Brake and electronics of a robot joint lie at the open rear of a round housing. This part covers them and comes off for service.

- Datum: the tops of four brass posts with M3 threads, z = 0, on a 100 mm circle at 45° to the x axis. The joint's axis is z, pointing outward.
- The housing's rim slants, and a rubber gasket lies on it. The part has to press it with an edge that follows an arc seen from the side: z = −44.7 mm at −x, −17.7 in the middle and −0.2 at +x.
- The housing's skin there has a radius of about 59.6, 58.4 and 57.1 mm; the part continues it.
- The gasket's rib is 2.2 mm wide and begins 0.5 mm inside the skin. A lip of the gasket stands inside the part: it begins 2.6 mm inside the skin and reaches 2 to 2.6 mm above the part's edge.
- Cables inside loop up to z = −7.
- People bump into it; IP54, 0 to 50 °C.
- 3,000 a year.

The slanted edge makes this a deep cup on one side and almost a lid on the other. At 3,000 a year a mould pays, and PC-ABS takes knocks without denting. An even wall of 2.5 mm, 2.1 mm round the screws' notches, limits sink marks, and it covers the gasket's rib, which lies from 0.5 to 2.7 mm inside the skin, nearly to its full width.

The top stands 9.8 mm above the posts, with a 9 mm radius round its edge, since people touch it. The ceiling is 6.3 mm above the posts, well clear of the cables.

The four screws sit in notches that are open to the side. Their floors rest on the posts, so the posts set how far the gasket is pressed. A notch is 8 mm wide at the floor for a 5.5 mm head and its washer, 7.3 mm deep so that the head stays sunk, and widens outward by 3° to leave the mould. The four screw holes open inside the gasket, and under bare heads they would let in water and miss IP54. So each head presses a bonded sealing washer, 1 mm thick and at most 7.5 mm across, on the notch's floor. The screws are M3 x 8: past the washer and the 2.5 mm floor they reach 4.5 mm into the posts, where 6 mm long ones would reach only 2.5 mm. A round panel, 84 mm across, is sunk by 1 mm in the top.

The part in CadQuery (millimetres):

```python
"""Large cap. Here the tops of the posts, the brief's z = 0, lie at z = 144.2; the axes point the same way."""

import math
import cadquery as cq

r, belly, crown = 57.5, 60, 57
top, edge, axis = 154, 9, 78
skirt = (21.5, 48.5, 66)  # upper edge of the gasket, as heights above axis: at -x, in the middle, at +x
panel, post_r, post_angles, m, notch = 42, 50, (45, 135, 225, 315), 3, 9
cap_wall, cap_post = 2.5, 25
ledge = 85
BAND = 9
PANEL_STEP, PANEL_BEVEL = 0.5, (5, 0.5)
PANEL_DEPTH = PANEL_STEP + PANEL_BEVEL[1]
CLEAR = {2: 2.4, 2.5: 2.9, 3: 3.4, 4: 4.5}
THICK = 1.5
BOARD = 1.6
ENCODER_Z = 15.5
BOARD_POST = 7
DRIVER_Z = ENCODER_Z + BOARD + BOARD_POST
TOP_Z = DRIVER_Z + BOARD + BOARD_POST
cap_seat = ledge + TOP_Z + THICK + cap_post


def barrel_radius(z):
    rows = ((BAND, r), (axis, belly), (top - edge, crown))
    return sum(radius * math.prod((z - b) / (a - b) for b, _ in rows if b != a) for a, radius in rows)


def barrel(inset=0):
    low, middle, high = [(barrel_radius(z) - inset, z) for z in (0, axis, top - inset)]
    return (
        cq.Workplane("XZ")
        .moveTo(*low)
        .threePointArc(middle, high)
        .lineTo(0, top - inset)
        .lineTo(0, 0)
        .close()
        .revolve(360, (0, 0), (0, 1))
        .edges(">Z")
        .fillet(edge - inset)
        .rotate((0, 0, 0), (0, 0, 1), 180)
    )


def behind(seam):
    """All that lies on the cap's side of a slanted seam."""
    reach = belly + 0.5
    left, middle, right = [(k * reach, axis + z) for k, z in zip((-1, 0, 1), seam)]
    return (
        cq.Workplane("XZ")
        .moveTo(*left)
        .threePointArc(middle, right)
        .lineTo(reach, top + 20)
        .lineTo(-reach, top + 20)
        .close()
        .extrude(reach, both=True)
    )


def cap_form(inset=0):
    """The cap's outside with its sunk, bevelled panel and screw notches; with an inset, its inside."""
    floor, roof = cap_seat + cap_wall - inset, top - inset
    width = notch - 1 + 1.6 * inset
    sunk_panel = (
        cq.Workplane("XZ")
        .polyline([
            (0, roof - PANEL_DEPTH),
            (panel - PANEL_STEP, roof - PANEL_DEPTH),
            (panel, roof - PANEL_BEVEL[1]),
            (panel + 2 * PANEL_BEVEL[0], roof + PANEL_BEVEL[1]),
            (0, roof + PANEL_BEVEL[1]),
        ])
        .close()
        .revolve(360, (0, 0), (0, 1))
    )
    screw_notch = (
        cq.Workplane("XY", origin=(post_r + 10, 0, floor))
        .slot2D(20 + width, width)
        .extrude(12, taper=-3)
    )
    form = barrel(inset).cut(sunk_panel)
    for angle in post_angles:
        form = form.cut(screw_notch.rotate((0, 0, 0), (0, 0, 1), angle))
    return form


# for screws M3 x 8, each with a bonded sealing washer under its head
screw_holes = (
    cq.Workplane("XY", origin=(0, 0, cap_seat))
    .polarArray(post_r, post_angles[0], 360, len(post_angles))
    .circle(CLEAR[m] / 2)
    .extrude(cap_wall)
)

result = cap_form().intersect(behind(skirt)).cut(cap_form(cap_wall)).cut(screw_holes)
```
